Beside each of two sliding tables a cable chain, 24 mm wide and 15 mm high, lies on a flat deck for up to 295 mm ahead of its anchor, which is a pair of M3 screws 8 mm apart across the chain. The tray supports this run and stops it wandering toward the machine's outer side as it rolls; from the chain's middle there is 20 mm to that side and 41 mm to the table's side, with 30 mm free behind the anchor and 32 mm of height below the table, or 12 mm from 27 mm outward on the table's side. The two chains lie in opposite hands, glue may drip on them, and 600 trays are made a year.

One tray should serve both hands, so that 600 equal pieces are made instead of two lots of 300. It is an L of 1.5 mm 5052 sheet, 290 mm long, laser cut and folded once with an inside radius of 1.5 mm.

The upright rim stands 18 mm from the deck, above the chain's top, and leaves 2.25 mm beside it. The floor reaches 32 mm to the table's side, which gives room for two M3 holding screws outside the chain's path. Anchor holes are cut near both ends, 116.5 mm from the middle: turned end for end, the same tray fits the other side.

From the anchor it carries 261 mm of chain. The last 33 mm overhangs the front edge when the table is fully forward.

CAD program (FreeCAD, mm):

```python
"""Chain tray. The origin is on the floor's upper face, 1.5 mm above the deck, under the chain's middle and halfway along the tray; the rim stands toward -X."""

import math
import FreeCAD as App
import Part
from FreeCAD import Vector

UP = Vector(0, 0, 1)
CLEARANCE = {3: 3.4, 4: 4.5, 5: 5.5, 6: 6.6}


def grid(xs, ys, zs):
    many = lambda v: v if isinstance(v, (tuple, list, range)) else [v]
    return [Vector(x, y, z) for x in many(xs) for y in many(ys) for z in many(zs)]


def span(width, middle=0):
    return middle - width / 2, middle + width / 2


SHEET = 1.5
Y_CHAIN = dict(h=15, w=24, r=27.25, pitch=19, lying=16, upper=4, tail=0)
TRAY_L, TRAY_X, TRAY_H, TRAY_AT = 290, (-15, 32), 18, 178
TRAY_SCREWS = grid(26, span(250), 0)
CHAIN_HOLES = span(8)


def folded(x, top, t, y):
    """Section of a sheet with a rim and a floor, with a square bend of inside radius t."""
    outside, inside = x[0] - t / 2, x[0] + t / 2
    cx, cz = inside + t, t  # centre of the bend
    k = math.sqrt(0.5)

    def bend(r):
        return Vector(cx - r * k, y, cz - r * k)

    a = Vector(outside, y, top)
    b = Vector(outside, y, cz)
    c = Vector(cx, y, -t)
    d = Vector(x[1], y, -t)
    e = Vector(x[1], y, 0)
    f = Vector(cx, y, 0)
    g = Vector(inside, y, cz)
    h = Vector(inside, y, top)
    edges = [
        Part.LineSegment(a, b).toShape(),
        Part.Arc(b, bend(2 * t), c).toShape(),
        Part.LineSegment(c, d).toShape(),
        Part.LineSegment(d, e).toShape(),
        Part.LineSegment(e, f).toShape(),
        Part.Arc(f, bend(t), g).toShape(),
        Part.LineSegment(g, h).toShape(),
        Part.LineSegment(h, a).toShape(),
    ]
    return Part.Face(Part.Wire(edges))


def bores(d, mouths, depth):
    # each bore runs past both faces of the sheet
    return [Part.makeCylinder(d / 2, depth + 2, p - UP * (depth + 1), UP) for p in mouths]


anchor = (Y_CHAIN["lying"] - 0.5) * Y_CHAIN["pitch"] - TRAY_AT
tray = folded(TRAY_X, TRAY_H - SHEET, SHEET, -TRAY_L / 2).extrude(Vector(0, TRAY_L, 0))
holes = bores(CLEARANCE[3], TRAY_SCREWS, SHEET)
holes += bores(CLEARANCE[3], grid(CHAIN_HOLES, (-anchor, anchor), 0), SHEET)
tray = tray.cut(holes)

result = tray
Part.show(result)
```
